- Gives a servo motor's rotor something to drill away for balancing, one ring at each end of the magnets.
- Datum: end face of the rotor's core, which is 28 mm across. Next to it the steel shaft has a seat of 20.045 mm (h5), 6 long.
- The magnets lie against the ring and are 34.4 mm across. A fibre band with a bore of 34.45 mm runs 2 mm onto the ring.
- The stator's bore is 36 mm.
- The rotor weighs 1.6 kg, turns at up to 4,200 rpm and must reach grade G2.5.
- The ring must not lead flux from one magnet to the next.
- Up to about 130 °C; chips must come away cleanly.
- 2,000 a year.

Steel would short the magnets' flux at their ends, so the ring is brass C360. It is also dense and drills with short chips.

G2.5 at 4,200 rpm allows 2.5 / 440 = 0.0057 mm of offset, or 9 g mm for this rotor. A hole 4 across and 4 deep at mid-ring, radius 13.6, removes 0.43 g and corrects about 6 g mm. A ring 6 wide with a 7.2 mm radial wall therefore has room for plenty of correction.

The outside matches the magnets at 34.4, so the band runs onto it without a step. The bore is reamed to 20 H6, and the ring is shrunk on. The interference is 0.045 mm, or 0.023 at the loosest. At 130 °C brass outgrows steel by 0.020 mm here, so it still just grips, and the band's resin backs it up. Small chamfers help it onto the seat.

CAD program (build123d, mm):

```python
"""Balance ring."""

from build123d import *

LEAD_IN = 0.5
BALANCE_BORE = 20
BALANCE_W = 6
MAGNET_D = 34.4


def disc(d, z0, z1, mode=Mode.ADD):
    with Locations((0, 0, (z0 + z1) / 2)):
        Cylinder(d / 2, abs(z1 - z0), mode=mode)


def bore(d, z0, z1):
    disc(d, z0, z1, Mode.SUBTRACT)


with BuildPart() as ring:
    disc(MAGNET_D, 0, BALANCE_W)
    bore(BALANCE_BORE, 0, BALANCE_W)
    chamfer(ring.edges().filter_by(GeomType.CIRCLE), LEAD_IN)

result = ring.part
```
